This shaft carries a welding turntable and is driven by a worm reducer; 400 a year. Depths run down from the table's underside.

- Table: 12 mm thick, 25 mm bore, four M6 screws on a 55 mm circle.
- Upper bearing housing: top at 12 mm, with a seal for a 32 mm shaft. Its four M6 screws, on a 75 mm circle, have 10 mm heads and must be tightened after the shaft is in.
- Bearing 6205 (25 mm bore) at 18 to 33 mm; it carries the table's weight.
- Reducer's hollow shaft: 18 mm bore at 39.5 to 117.5 mm, with a 6 mm key, 50 mm long.
- Support ring of 15 mm bore at 123.5 to 125 mm, then bearing 6202 (15 mm bore) to 136 mm, then an M14 x 1.5 locknut, 17 mm high.

Load: 490 N down with 49 N m of tipping, and up to 60 N m of torque. It turns at up to 6 rpm.

The diameters step down from the table, so everything goes on from below. C45 is turned, keyed, and ground on its seats in one holding, which keeps them on one axis.

The flange is 76 mm across and 10 mm thick, with a 6 mm spigot for the table. It covers the housing's screws, so four notches, 12 mm wide, let heads and key pass. Under it, a 32 mm collar runs in the seal and rests on the upper bearing.

The weak sections are the 18 mm shaft just below that bearing and the keyseat's upper end. With the bearing centres 105 mm apart, 45 of the 49 N m remain below the bearing: 45,000 / 570 = 79 MPa; the keyseat has about the same. The full 60 N m adds 53 MPa of shear. C45 carries both.

At the bottom, the nut clamps bearing and ring against the 18 mm shoulder. A 3 mm undercut lets the thread run out.

CAD program (build123d, mm):

```python
"""Spindle. z runs up, and the table's underside, from which the depths run down, is at z = 68."""

from math import cos, hypot, radians, sin, tan
from build123d import *

TURN = 77  # angle of the shaft's x axis from the housing's, as drawn
PILOT = 0.04  # play of a spigot
SEAT = 0.01  # interference of a k5 bearing seat
LEAD_IN = 0.5
PLATE = 4
CRADLE_TOP = 30
TABLE_T = 12
TABLE_FACE = 80
TABLE_BORE = 25
HUB_PCD = 55
HUB_ANGLE = 27
TABLE_BACK = TABLE_FACE - TABLE_T
RV_BORE = 18
RV_W = 73
RV_PCD = 75
RV_Z = CRADLE_TOP - PLATE - RV_W / 2
RV_LOW = RV_Z - RV_W / 2
UPPER_BEARING, LOWER_BEARING = (25, 52, 15, 33.6), (15, 35, 11, 21.4)  # bore, outside, width, inner ring
SEAL_BORE = 32
UPPER_SHOULDER = 5
LOWER_SHOULDER = 8
SUPPORT = (LOWER_BEARING[0], 21, 1.5)  # DIN 988 ring on the spindle's shoulder, picked to give the wave spring its height; the nut clamps the lower inner ring against it
WAVE_FITTED = 2  # height of the wave spring that presses on the lower bearing's outer ring
SPINDLE_FLANGE_D, SPINDLE_FLANGE_T, SPINDLE_SPIGOT_H, SPINDLE_NOTCH = 76, 10, 6, 12
NUT_D = 14
NUT_THREAD = 20
SPINDLE_KEY = (6, 50, 3.5)
UPPER_BEARING_Z = CRADLE_TOP + UPPER_SHOULDER
NUT_Z = RV_LOW - LOWER_SHOULDER - WAVE_FITTED - LOWER_BEARING[2]
SPINDLE_END = NUT_Z - NUT_THREAD
LOW = (Align.CENTER, Align.CENTER, Align.MIN)


def polar(r, angle):
    return r * cos(radians(angle)), r * sin(radians(angle))


def circle_of(pcd, count, first=45):
    return [polar(pcd / 2, first + k * 360 / count) for k in range(count)]


def contour(corners):
    """The (diameter, z) points of a turned outline; a third number at a corner is its chamfer."""
    points = []
    for k, (d, z, *size) in enumerate(corners):
        if not size:
            points.append((d, z))
            continue
        for other in (corners[k - 1], corners[(k + 1) % len(corners)]):
            share = size[0] / hypot((other[0] - d) / 2, other[1] - z)
            points.append((d + (other[0] - d) * share, z + (other[1] - z) * share))
    return points


def half_section(corners):
    with BuildSketch(Plane.XZ) as section:
        with BuildLine():
            Polyline(*[(d / 2, z) for d, z in contour(corners)], close=True)
        make_face()
    return section.sketch


def ring(bore, outside, length, edge=0, z=0):
    """Outline of a sleeve, with its outer edges chamfered."""
    broken = (edge,) if edge else ()
    return [(bore, z), (outside, z, *broken), (outside, z + length, *broken), (bore, z + length)]


def keyseat(key, shaft, at):
    """Floor of the seat for a parallel key, on the +x side of a shaft along z."""
    width, length, depth = key
    with BuildSketch(Plane.YZ.offset(shaft / 2 - depth)) as seat:
        with Locations((0, at)):
            SlotOverall(length, width, rotation=90)
    return seat.sketch


CENTRE_HOLE = 6  # mouth of a 60 degree centre
HUB_SCREWS = circle_of(HUB_PCD, 4, HUB_ANGLE)
SPINDLE_TOP = TABLE_BACK + SPINDLE_SPIGOT_H
SPINDLE_NECK = TABLE_BACK - SPINDLE_FLANGE_T
UPPER_SEAT = (UPPER_BEARING_Z - 1, UPPER_BEARING_Z + UPPER_BEARING[2])
LOWER_SEAT = (NUT_Z + 1, NUT_Z + LOWER_BEARING[2] + SUPPORT[2])
NOTCH_ANGLES = [angle - TURN for angle in range(45, 360, 90)]  # notches in the flange pass the upper housing's screws
RELIEF_D, RELIEF_L = NUT_D - 2.4, 3
SPINDLE = [
    (0, SPINDLE_END), (NUT_D, SPINDLE_END, 1), (NUT_D, LOWER_SEAT[0]), (LOWER_BEARING[0] + SEAT, LOWER_SEAT[0] + LEAD_IN),
    (LOWER_BEARING[0] + SEAT, LOWER_SEAT[1]), (RV_BORE - PILOT, LOWER_SEAT[1], 0.3), (RV_BORE - PILOT, UPPER_SEAT[0]),
    (UPPER_BEARING[0] + SEAT, UPPER_SEAT[0], LEAD_IN), (UPPER_BEARING[0] + SEAT, UPPER_SEAT[1]), (SEAL_BORE, UPPER_SEAT[1], LEAD_IN),
    (SEAL_BORE, SPINDLE_NECK), (SPINDLE_FLANGE_D, SPINDLE_NECK, LEAD_IN), (SPINDLE_FLANGE_D, TABLE_BACK, LEAD_IN),
    (TABLE_BORE - PILOT, TABLE_BACK), (TABLE_BORE - PILOT, SPINDLE_TOP, LEAD_IN), (0, SPINDLE_TOP),
]

with BuildPart() as spindle:
    revolve(half_section(SPINDLE), Axis.Z)
    revolve(half_section(ring(RELIEF_D, NUT_D + 1, RELIEF_L, z=LOWER_SEAT[0] - RELIEF_L)), Axis.Z, mode=Mode.SUBTRACT)
    extrude(keyseat(SPINDLE_KEY, RV_BORE, RV_Z), RV_BORE, mode=Mode.SUBTRACT)
    with BuildSketch(Plane.XY.offset(SPINDLE_NECK)):
        with Locations(*HUB_SCREWS):
            Circle(3)
        for angle in NOTCH_ANGLES:
            with Locations(polar((RV_PCD + SPINDLE_NOTCH) / 2, angle)):
                SlotCenterToCenter(SPINDLE_NOTCH, SPINDLE_NOTCH, rotation=angle)
    extrude(amount=SPINDLE_FLANGE_T, mode=Mode.SUBTRACT)
    with Locations((0, 0, SPINDLE_END)):
        Cone(CENTRE_HOLE / 2, 0, CENTRE_HOLE / 2 / tan(radians(30)), align=LOW, mode=Mode.SUBTRACT)

result = spindle.part
```
